- Body of a robot wrist joint. It holds gear, motor and electronics, and joins the neighbouring link at its side.
- Datum: the output mouth, z inward.
- From the mouth: a 60 x 70 x 4 lip seal at 0.5, then a 70 mm gear unit and motor flange that end at 39.5. Eight M3 screws on a 64 mm circle pull them inward.
- Behind that: a 53 mm motor, then a 68 mm circuit board at 83.5.
- A cap closes the far end at 84, with a 72.5 x 1.7 mm lip and three M3 screws on a 64 mm circle.
- Side port: axis at z = 44, face 57 mm from the joint's axis. It takes a 67.95 mm spigot, up to 10 mm long, with six radial M3 screws 5 mm deep and a 3 mm clocking pin toward the cap. Cables pass here.
- Up to 28 N m in any direction while the tool moves freely.
- Dew; 40 a year.

A hollow tee with three openings suits a sand casting. One core forms the inside and is held at mouth, cap end and port. At 40 a year a simple pattern costs less than hollowing each piece from a block. A356 flows into 4 mm walls. The fits are then milled from the three openings.

- The barrel is 78 mm outside. Its 70 mm bore takes the seal, gear unit and motor flange in line.
- At 39.5 stands a ring 9 mm thick, open to 54 mm. It stops the stack, takes the eight M3 threads, three diameters deep, and lets the motor through.
- Behind the ring the room opens to 70 mm again. The port breaks in only there, so it leaves the gear's bore whole.
- Three lugs, 12 mm long, take the cap's screws.
- The port's seat is 68 x 10 mm in a 78 mm collar, with a 3.1 mm keyway for the pin. At 28 N m each radial screw sees about 28/(0.034 x 6) = 137 N in torsion.
- A 3 mm blend joins port and barrel.

CAD program (build123d, mm):

```python
"""Small housing."""

from functools import cache
from build123d import *

class Large:
    """J1 to J3. z runs from the housing's mouth toward its cap, and the side port points along x. Inside."""

    name, d, wall, bore, tail = "Large", 116, 4, 110, 111
    port_at, port_l, neck, collar, blend, seam, top, cap_round = 60, 70, 104, 104, 5, 118, 138, 8
    spigot, spigot_l, dish, seal_seat, screw, count, port_screw_l = 94, 11, 80, 94, 4, 8, 12
    # Hat-type strain wave unit of size 25. Its crossed roller bearing carries the output flange, and bears a tilting moment of 258 N m against the arm's 180 at most.
    spline_z, spline_d, spline_w, cup_d, bearing_w, bearing_split, hat_w = 13, 85, 10, 62, 21, 92, 3
    outer_pcd, outer_count, outer_screw_l, inner_pcd, inner_count, inner_screw_l, dowel_pcd = 102, 12, 40, 77, 16, 35, 72
    rotor_seal, nose_seal = (29, 38, 4), (25, 32, 4)  # they close the gear's grease room toward the motor and toward the hollow shaft
    web_w, ring_w, can, can_screw = 6, 10, 92, 3
    ball, ball_tight, shaft_bore, magnet_bore, flat = (30, 42, 7), 0.012, 22, 34, 0.8
    stator_d, stator_bore, stator_l = 80, 48, 28
    brake_d, brake_l, brake_hub, encoder_d, hollow_d, hollow_tight = 66, 16, 36, 34, 20, 0.04
    board_d, post_l, lug_r, lug_d, lead_r, lead_d, port_notch, lead_notch = 103, 25, 48, 10, 37, 5, (39, 24), (39, 16)  # notches: from radius, width
    sockets = {  # piece, radius and angle of its pins, and its turn
        "shaft": ("Power plug", 30.5, 222, 153), "port": ("Power plug", 30.5, 116, 153), "wrist": ("Wrist feed plug", 28, 346, 14), "motor": ("Phase plug", 29, 318, 158),
        "brake": ("Brake plug", 42.5, 259, 90), "sensor": ("Sensor plug", 42.5, 283, -90), "shaft bus": ("Arm bus plug", 42, 208, 90), "port bus": ("Arm bus plug", 42, 327, 90),
    }


class Small:
    """J4 and J5, laid out like the large joint. Inside."""

    name, d, wall, bore, tail = "Small", 78, 4, 70, 73
    port_at, port_l, neck, collar, blend, seam, top, cap_round = 44, 57, 72, 78, 3, 84, 116, 6
    spigot, spigot_l, dish, seal_seat, screw, count, port_screw_l = 68, 10, 58, 60, 3, 6, 10
    # The same unit in size 14, which bears 74 N m against 28
    spline_z, spline_d, spline_w, cup_d, bearing_w, bearing_split, hat_w = 12, 50, 6, 36, 15, 56, 2.5
    outer_pcd, outer_count, outer_screw_l, inner_pcd, inner_count, inner_screw_l, dowel_pcd = 64, 8, 30, 44, 8, 30, 44
    rotor_seal, nose_seal = (16, 24, 3), (15, 21, 3)
    web_w, ring_w, can, can_screw = 4, 9, 53, 2.5
    ball, ball_tight, shaft_bore, magnet_bore, flat = (17, 26, 5), 0.012, 13, 19, 0.5
    stator_d, stator_bore, stator_l = 42, 26, 17
    brake_d, brake_l, brake_hub, encoder_d, hollow_d, hollow_tight = 33, 13, 19, 29, 12, 0.03
    board_d, post_l, lug_r, lug_d, lead_r, lead_d, port_notch, lead_notch = 68, 20, 32, 8, 18.5, 3.2, (24, 12), (27, 8)
    sockets = {
        "shaft": ("Wrist power plug", 20, 100, -90), "port": ("Wrist power plug", 20, 320, -90), "motor": ("Wrist phase plug", 20, 200, -90), "brake": ("Brake plug", 26, 218, 90),
        "sensor": ("Sensor plug", 17, 250, -90), "shaft bus": ("Wrist bus plug", 26, 90, 90), "port bus": ("Wrist bus plug", 26, 326, 90),
    }


GAP = 1
BOARD_T = 1.6
LIP_L = 2
LUG_L = 14
ENCODER_L, ENCODER_GAP = 2, 1.3  # a ring stands off the board by its reader's 0.9 and 0.4 of air
DIAPHRAGM = (0.5, 1.2)
for j in (Large, Small):  # each joint's stack, from its mouth inward
    j.nose_seal_z = j.spline_z - j.nose_seal[2]
    j.nose_room_z = j.nose_seal_z - 1.5
    j.bearing_z = j.spline_z + j.spline_w
    j.hat_z = j.bearing_z + j.bearing_w
    j.sensor_z = j.hat_z + DIAPHRAGM[1]
    j.web_z = j.hat_z + j.hat_w
    j.ring_z = j.web_z + j.web_w
    j.front_ball_z = j.web_z - 2
    j.rotor_seal_z = j.front_ball_z - 2 - j.rotor_seal[2]
    j.stator_z = j.front_ball_z + j.ball[2] + 1
    j.rear_ball_z = j.stator_z + j.stator_l + 0.5
    j.plate_z = j.rear_ball_z + 2.5
    j.brake_z = j.rear_ball_z + j.ball[2] + 1.5
    j.board_z = j.brake_z + j.post_l
    j.encoder_z = j.board_z - ENCODER_GAP - ENCODER_L
    j.board_top = j.board_z + BOARD_T
    j.output_encoder_z = j.board_top + ENCODER_GAP
    j.can_pcd, j.shaft_end, j.hollow_bore, j.board_hole = (j.can + j.stator_d) / 2, j.rotor_seal[0], j.hollow_d - 2, j.hollow_d + 1
    j.port_screw_z = -GAP - j.spigot_l / 2
LUG_ANGLE = 60
DOWEL_D = 3
KEYWAY_W = 3.1
CLEAR = {2.5: 2.9, 3: 3.4, 4: 4.5, 5: 5.5, 6: 6.6, 8: 9, 12: 13}
LEAD_IN = 0.5
ADD, CUT = Mode.ADD, Mode.SUBTRACT
ALONG_X = Rot(0, 90, 0)


def rod(d, z0, z1, mode=ADD):
    with Locations((0, 0, (z0 + z1) / 2)):
        Cylinder(d / 2, abs(z1 - z0), mode=mode)


def block(x0, x1, y0, y1, z0, z1, mode=ADD):
    with Locations(((x0 + x1) / 2, (y0 + y1) / 2, (z0 + z1) / 2)):
        Box(abs(x1 - x0), abs(y1 - y0), abs(z1 - z0), mode=mode)


def outline(corners, plane=Plane.XY):
    """A sketch through corners (u, v); a third number chamfers that corner, or rounds it if negative."""
    points = []
    for k, corner in enumerate(corners):
        here = Vector(corner[:2])
        if len(corner) > 2 and corner[2] > 0:
            points += [here + (Vector(corners[n % len(corners)][:2]) - here).normalized() * corner[2] for n in (k - 1, k + 1)]
        else:
            points.append(here)
    if sum(a.cross(b).Z for a, b in zip(points, points[1:] + points[:1])) < 0:
        points.reverse()
    with BuildSketch(plane) as sketch:
        Polygon(*points, align=None)
        for u, v, size in (c for c in corners if len(c) > 2 and c[2] < 0):
            fillet(sketch.vertices().sort_by_distance((u, v, 0))[0], -size)
    return sketch.sketch


def turned(*corners, mode=ADD):
    """Revolves a profile of (radius, z) corners about Z."""
    revolve(outline(corners, Plane.XZ), Axis.Z, mode=mode)


def countersunk(size, face, depth, sunk=0):
    """A clearance hole down from z = face for an ISO 10642 head."""
    mouth, r = 1.12 * size + sunk, CLEAR[size] / 2
    with BuildPart(mode=Mode.PRIVATE) as hole:
        turned((0, face - depth), (r, face - depth), (r, face - mouth + r), (mouth + 1, face + 1), (0, face + 1))
    add(hole.part, mode=CUT)


def holes(d, spots, z0, z1):
    with Locations(*spots):
        rod(d, z0, z1, CUT)


def circle_of(pcd, count, start=0):
    return [Rot(0, 0, start + k * 360 / count) * Pos(pcd / 2, 0) for k in range(count)]


def spokes(count, z):
    """Frames whose z points outward, half a step off the x axis."""
    return [Rot(0, 0, (k + 0.5) * 360 / count) * Pos(0, 0, z) * ALONG_X for k in range(count)]


def port_frame(length, height):
    """On the face of a side port: z points out of it, x along the barrel."""
    return Plane((length, 0, height), (0, 0, 1), (1, 0, 0)).location


def port_body(j, length, height, stock=0):
    """Neck and collar of a side port."""
    flare = [(j.neck / 2, -14), (j.collar / 2, -10)] if j.collar > j.neck else []
    with BuildPart() as port:
        turned((0, -length), (j.neck / 2, -length), *flare, (j.collar / 2, stock), (0, stock))
    return port_frame(length, height) * port.part


def socket(j, outside):
    """Cuts, below z = 0, the seat for a spigot of this joint size, its keyway, and the holes of its radial screws."""
    r = j.spigot / 2
    with BuildPart() as seat:
        turned((0, -j.spigot_l), (r, -j.spigot_l), (r, -LEAD_IN), (r + LEAD_IN, 0), (0, 0))
        with BuildSketch():
            with Locations((r - 2, 0)):
                SlotCenterToCenter(2 * (keyway_end(j) - r + 2), KEYWAY_W)
        extrude(amount=-keyway_depth(j))
    with Locations(*spokes(j.count, -j.spigot_l / 2)):
        countersunk(j.screw, outside / 2, outside / 2 - r + 1, sunk=0.3)
    add(seat.part, mode=CUT)


def keyway_end(j):
    return j.spigot / 2 + 1


def keyway_depth(j):
    return j.spigot_l / 2 + DOWEL_D - 0.5


def blended(barrel, port, size):
    """Barrel and port as one body, with a blend where they meet."""
    with BuildPart() as tee:
        add(barrel)
        add(port)
        fillet(tee.edges().filter_by(lambda e: e.geom_type not in (GeomType.LINE, GeomType.CIRCLE)), size)
    return tee.part


@cache
def housing_skin(j, stock=0):
    """The outside of a joint housing; stock is what the casting has on its three faces."""
    with BuildPart() as barrel:
        with Locations(Rot(0, 0, 180)):
            rod(j.d, -stock, j.seam + stock)
    return blended(barrel.part, port_body(j, j.port_l, j.port_at, stock), j.blend)


@cache
def housing_room(j, stock=0):
    """The cored inside: reducer bore, screw ring, the room round the motor with its three cap lugs, and the port."""
    ring, room, end = j.ring_z + j.ring_w, j.d / 2 - j.wall, j.seam + stock
    with BuildPart() as port:
        with Locations(port_frame(j.port_l, j.port_at)):
            rod(j.spigot - 4, -j.port_l, stock)
        rod(j.d, -stock, ring, CUT)
    with BuildPart() as core:
        seat, bore = j.bore / 2 - stock, j.can / 2 + 0.5 - stock
        turned((0, -stock), (seat, -stock), (seat, j.ring_z - stock, -stock), (bore, j.ring_z - stock), (bore, ring), (room, ring, -2), (room, end), (0, end))
        add(port.part)
        with PolarLocations(j.lug_r, 3, LUG_ANGLE):
            rod(j.lug_d, j.seam - LUG_L, end, CUT)
            block(0, j.d / 2 - j.lug_r, -j.lug_d / 2, j.lug_d / 2, j.seam - LUG_L, end, CUT)
    return core.part


def ring_screws(j):
    return circle_of(j.outer_pcd, j.outer_count, 180 / j.outer_count)


def joint_housing(j):
    with BuildPart() as housing:
        add(housing_skin(j))
        add(housing_room(j), mode=CUT)
        turned((0, 0), (j.bore / 2 + LEAD_IN, 0), (j.bore / 2, LEAD_IN), (0, LEAD_IN), mode=CUT)
        rod(j.tail, j.seam - LIP_L, j.seam, CUT)
        holes(j.screw, ring_screws(j), j.ring_z, j.ring_z + j.ring_w + 2)
        holes(3, circle_of(2 * j.lug_r, 3, LUG_ANGLE), j.seam - LUG_L, j.seam)
        with Locations(port_frame(j.port_l, j.port_at)):
            socket(j, j.collar)
    return housing.part


@cache
def make_small_housing():
    return joint_housing(Small)


result = make_small_housing()
```
